- Rear wall of the connection box at a robot's foot. Datum: floor and box centre line; y to the robot's left, z up.
- Box: 498 mm wide inside, open from z 12 to 212. M6 screws enter its sides at z 50 and 170, 30 mm in front of this wall.
- Power socket at (156, 112): opening 35 × 112, four M4 at ±16, ±65.
- Signal socket, M20 neck, at (197, 70).
- Hose grommet for a 60 mm hole at (−170, 115).
- M8 earth stud inside, at (197, 150). Through this wall it earths the sockets, the electronics case and the hatch.
- Sealed electronics case behind: ten M6, at y −81, 14, 110 and 205 on z 22 and 202, and at y −108 and 232 on z 112.
- Service hatch over a 180 × 112 opening at (18, 112), six M6 at y ±99 and 0, z ±65 from its centre.
- Splashed water, plugs pulled by hand. 1,000 a year.

One 3 mm sheet carries both sockets and the grommet, so it is a plain laser job: all openings are cut in one setting and stay true to each other. Mild steel is enough and takes powder coat. The wall is masked and stays bare under both sockets, the electronics case and the hatch's screws, since paint there would cut them off from the earth stud.

Both ends fold forward by 45 mm. The folds stiffen the wall against plug forces and give the box's side screws something to hold. The wall is 199.5 mm high, leaving 0.5 mm under the box's roof. Across the folds it is 497 mm wide, 1 mm less than the box inside: at the full 498 mm, some 0.08 mm of paint on each of the four faces that meet would make it 0.3 mm too wide to slide in. Painted, it has 0.7 mm left for errors in folding, and the side screws close the gap.

Three millimetres is too thin for a lasting M6 thread, so the four side screws and six hatch screws get clinch nuts, and the earth stud an M8 one. The nuts lie on the inner face, so the hatch's gasket meets flat sheet. The socket's M4 screws are tapped straight in, with about four turns. The case's ten screws pass through clearance holes into its own flange.

CAD program (FreeCAD, mm):

```python
"""Connector panel. y and z are the brief's; x points forward, and the wall's outer face is at x = -610."""

import math
import FreeCAD as App
import Part
from FreeCAD import Vector

X, Y, Z = Vector(1, 0, 0), Vector(0, 1, 0), Vector(0, 0, 1)
CLEARANCE = {3: 3.4, 4: 4.5, 5: 5.5, 6: 6.6, 8: 9, 10: 11, 12: 13.5, 16: 17.5}
CLINCH_NUTS = {6: (8.7, 0.9, 11, 4), 8: (10.5, 1.4, 12.7, 5.5)}  # shank, its length, body, its height
TUNNEL_TOP = 212
BOX_X, BOX_Y, BOX_FLOOR, BOX_SHEET = -612, 252, 12, 3

BOX_IN = BOX_Y - BOX_SHEET
PANEL_Y = BOX_IN - 0.5  # the folds' outer faces, with room for paint and errors in folding
PANEL_X = BOX_X + 2
NECK_M = 20
POWER_SOCKET, SIGNAL_SOCKET, LINE_GROMMET, PANEL_EARTH = (Vector(PANEL_X, y, z) for y, z in ((156, 112), (197, 70), (-170, 115), (197, 150)))
SOCKET_SPOTS = [POWER_SOCKET + Vector(0, y, z) for y in (-16, 16) for z in (-65, 65)]  # heavy-duty housing, size 24 B
PANEL_SPOTS = {s: [Vector(-580, s * PANEL_Y, z) for z in (50, 170)] for s in (1, -1)}
CASE_FACE = PANEL_X + BOX_SHEET
BOARD_CASE_SPOTS = [*(Vector(CASE_FACE, y, z) for y in (-81, 14, 110, 205) for z in (22, 202)), *(Vector(CASE_FACE, y, 112) for y in (-108, 232))]
HATCH_AT = Vector(PANEL_X, 18, 112)
HATCH_WINDOW = (180, 112)
HATCH_SPOTS = [HATCH_AT + Vector(0, k * (HATCH_WINDOW[0] / 2 + 9), s * (HATCH_WINDOW[1] / 2 + 9)) for k in (-1, 0, 1) for s in (1, -1)]

FRONT_X = -565
SIDE_TOP = TUNNEL_TOP - 5
WALL_TOP = TUNNEL_TOP - 0.5
INSIDE_R = 1.5 * BOX_SHEET
OUTSIDE_R = INSIDE_R + BOX_SHEET
BEND_X, BEND_Y = PANEL_X + OUTSIDE_R, PANEL_Y - OUTSIDE_R  # the bends' centres


def clear(spots, m):
    return [(spot, CLEARANCE[m]) for spot in spots]


def clinched(spots, m):
    return [(spot, CLINCH_NUTS[m][0]) for spot in spots]


def drill(spot, d, way):
    """A cylinder through the sheet at a spot on either of its faces."""
    return Part.makeCylinder(d / 2, 4 * BOX_SHEET, spot - way * (2 * BOX_SHEET), way)


def window(spot, width, height):
    """A block through the wall, centred on a spot."""
    corner = spot - Vector(2 * BOX_SHEET, width / 2, height / 2)
    return Part.makeBox(4 * BOX_SHEET, width, height, corner)


def skin(r, s):
    """The edges of one face of the sheet, with bends of radius r, from the front of side s to the front of the other."""
    k = r * math.sqrt(0.5)
    half = [(FRONT_X, BEND_Y + r), (BEND_X, BEND_Y + r), (BEND_X - k, BEND_Y + k), (BEND_X - r, BEND_Y)]
    p = [Vector(x, s * y, BOX_FLOOR) for x, y in half] + [Vector(x, -s * y, BOX_FLOOR) for x, y in half[::-1]]
    return [Part.LineSegment(p[0], p[1]).toShape(),
            Part.Arc(p[1], p[2], p[3]).toShape(),
            Part.LineSegment(p[3], p[4]).toShape(),
            Part.Arc(p[4], p[5], p[6]).toShape(),
            Part.LineSegment(p[6], p[7]).toShape()]


def front(y0, y1):
    """The front edge of a side fold."""
    return Part.LineSegment(Vector(FRONT_X, y0, BOX_FLOOR), Vector(FRONT_X, y1, BOX_FLOOR)).toShape()


# The wall with its two side folds
inner_y = PANEL_Y - BOX_SHEET
edges = [*skin(OUTSIDE_R, 1), front(-PANEL_Y, -inner_y), *skin(INSIDE_R, -1), front(inner_y, PANEL_Y)]
folded = Part.Face(Part.Wire(edges)).extrude(Z * (SIDE_TOP - BOX_FLOOR))

# The wall rises above the folds, between its bends
top_y = BEND_Y - 0.01 * 2 * BEND_Y
corners = [(-BEND_Y, SIDE_TOP), (BEND_Y, SIDE_TOP), (top_y, WALL_TOP), (-top_y, WALL_TOP)]
rise = Part.Face(Part.makePolygon([Vector(PANEL_X, y, z) for y, z in corners + corners[:1]])).extrude(X * BOX_SHEET)
panel = folded.fuse(rise).removeSplitter()

wall_holes = [(SIGNAL_SOCKET, NECK_M + 0.4), (LINE_GROMMET, 60), *clear(BOARD_CASE_SPOTS, 6),
              *clinched(HATCH_SPOTS, 6), *clinched([PANEL_EARTH], 8)]
side_holes = clinched(PANEL_SPOTS[1] + PANEL_SPOTS[-1], 6)
socket_screws = [(spot, 4) for spot in SOCKET_SPOTS]  # M4 threads

tools = [window(POWER_SOCKET, 35, 112), window(HATCH_AT, *HATCH_WINDOW)]
tools += [drill(spot, d, X) for spot, d in wall_holes + socket_screws]
tools += [drill(spot, d, Y) for spot, d in side_holes]

result = panel.cut(tools).removeSplitter()
Part.show(result)
```
